An aileron needs something firm to hang on, and the wing's two thin skins need closing just ahead of it. Make one piece for both jobs; a drone has two, so 120 a year.

Measure along the hinge line from the aileron's inboard end.

- Four bought hinge points at 30, 241, 451 and 662 mm, on the hinge line's height. Each has a 3 mm round shank, 12 mm long, that is glued in and points forward from 2 mm ahead of the hinge line.
- The skins are 13.5 mm apart inside at that place, centred 0.2 mm above the hinge line. From there forward the upper one rises by about 0.23 mm per mm, and the lower one stays nearly level.
- A rib's face stands at -4.5 mm and the wing tip's spigot begins at 683 mm.
- Worst hinge load, beside the pushrod: about 20 N in flight, and about 60 N if the aileron jams and its servo stalls (1.1 N m on a 17 mm arm).

A straight strip with four holes: 4 mm plywood, cut on the laser, which puts all the hinges in line in one cut. That matters more than strength here, since a hinge out of line binds the aileron, while even 60 N puts only 1.6 MPa on the glue round a 3 mm shank in 4 mm of plywood.

The strip is 684 mm long, from -2 to 682 mm, so it fills the bay and stays clear of the rib and the tip's spigot. It is 13.2 mm high, which leaves about 0.15 mm for glue under each skin at the strip's rear face. Under the rising upper skin the gap opens to about 1 mm at the front face, so bond that edge with thickened epoxy that fills it. Bonded to both skins, the strip turns the open rear edge into a closed box.

The holes are 3.1 mm and go right through, so the 12 mm shanks can stand out in front, where a fillet of glue adds grip. They sit 0.2 mm below the strip's middle, to match the hinge line.

The part in CadQuery (millimetres):

```python
"""Aileron spar. x runs along the hinge line from the aileron's inboard end, and z = 0 is the hinge line's height.
y = 0 is the strip's middle, 4 mm ahead of the hinge line."""

import cadquery as cq

PLY = 4
SPIGOT = 12
length = 692
hinges = (30, 241, 451, 662)
PIN_SHANK = 3

start = -2
end = length - SPIGOT + 2
half = 6.6
lift = 0.2

# Closes the skins ahead of a surface and takes its hinge points
spar = (
    cq.Workplane("XZ", origin=(0, PLY / 2, 0))
    .moveTo(start, lift)
    .rect(end - start, 2 * half, centered=(False, True))
    .pushPoints([(x, 0) for x in hinges])
    .circle(PIN_SHANK / 2 + 0.05)
    .extrude(PLY)
)

result = spar
```
